This wheel, one of 200,000 a year, belongs to the slow end of an indoor servo's greased train: a 12-tooth pinion (module 0.3, 20°, shifted +0.4) with its axis 9.0 mm away drives it at 4:1, and it passes 0.80 N m at stall to a hardened pinion on its own axis. With heights from the face of the output wheel that turns beneath it, that pinion has a shoulder at 0.5 mm and above it a ground seat of 13 shortened teeth, 5.035 mm across to h6, up to 2.55 mm. Fixed bosses and bushes hang down to 2.7 mm, and a shaft collar of 6.7 mm diameter stands 11 mm from the wheel's axis.

With 48 teeth and a shift of −0.4 the tips reach 7.38 mm, which leaves 11 − 3.35 − 7.38 = 0.27 mm to the shaft's collar.

The tooth force is 0.80 / 0.0072 = 111 N. A face of 2.0 mm brings the root to 111 / (2.0 × 0.3 × 0.4) = 460 MPa, with a form factor near 0.4, so I take case-hardening steel, turned, hobbed and hardened. From 0.5 to 2.5 mm the wheel clears its neighbours by 0.5 and 0.2 mm.

Two hardened parts cannot bite into each other, so this joint holds by friction. The bore is ground to 5.0 mm H6 after hardening, which gives 0.019 to 0.035 mm of interference on the h6 seat, and is pressed on dry. At the loose end of the tolerances it should slip at about 1.25 N m, against 0.80 N m at stall; that is an estimate to be tested.

CAD program (build123d, mm):

```python
"""Third wheel. Its underside is at z = 0, which lies 0.5 mm above the output wheel's face."""

from math import acos, cos, pi, radians, sin, tan
from typing import NamedTuple
from build123d import *

class Gear(NamedTuple):
    """Spur teeth of 20 degrees."""

    module: float
    teeth: int
    shift: float
    thinning: float

    @property
    def pitch_r(self):
        return self.module * self.teeth / 2

    @property
    def tip_r(self):
        return self.pitch_r + self.module * (1 + self.shift)

    @property
    def root_r(self):
        return self.pitch_r - self.module * (1.25 - self.shift)


PRESSURE_ANGLE, SHIFT = 20, 0.4
WHEEL = (-SHIFT, 0.04)
WHEEL_3 = Gear(0.3, 48, *WHEEL)
WHEEL_3_T = 2.0
LARGE_SEAT_D = 5.0
EDGE = 0.1


def gear_outline(gear):
    """Involute teeth, the first of them on +x."""
    angle = radians(PRESSURE_ANGLE)
    base_r = gear.pitch_r * cos(angle)
    thickness = gear.module * (pi / 2 + 2 * gear.shift * tan(angle)) - gear.thinning
    involute = lambda a: tan(a) - a
    half = lambda r: thickness / 2 / gear.pitch_r + involute(angle) - involute(acos(min(base_r / r, 1)))
    at = lambda r, a: (r * cos(a), r * sin(a))
    start_r = max(base_r, gear.root_r)
    flank = (start_r, (start_r + gear.tip_r) / 2, gear.tip_r)
    pitch = 2 * pi / gear.teeth
    edges = []
    for middle in (k * pitch for k in range(gear.teeth)):
        for side in (-1, 1):
            edges.append(Edge.make_three_point_arc(*(at(r, middle + side * half(r)) for r in flank)))
            if start_r > gear.root_r:
                edges.append(Edge.make_line(*(at(r, middle + side * half(r)) for r in (gear.root_r, start_r))))
        edges.append(Edge.make_three_point_arc(*(at(gear.tip_r, middle + side * half(gear.tip_r)) for side in (-1, 0, 1))))
        edges.append(Edge.make_three_point_arc(*(at(gear.root_r, middle + a) for a in (half(start_r), pitch / 2, pitch - half(start_r)))))
    return Face(Wire(edges))


def half_section(*points):
    """A section to revolve about z, from (radius, z) corners."""
    with BuildSketch(Plane.XZ) as section:
        with BuildLine():
            Polyline(*points, close=True)
        make_face()
    return section.sketch


def chamfered_bore(d, z0, z1, edge=EDGE):
    return half_section((0, z0), (d / 2 + edge, z0), (d / 2, z0 + edge), (d / 2, z1 - edge), (d / 2 + edge, z1), (0, z1))


gear = WHEEL_3
thickness = WHEEL_3_T
bore = LARGE_SEAT_D

with BuildPart() as wheel:
    extrude(gear_outline(gear), amount=thickness, dir=(0, 0, 1))
    revolve(chamfered_bore(bore, 0, thickness), Axis.Z, mode=Mode.SUBTRACT)

result = wheel.part
```
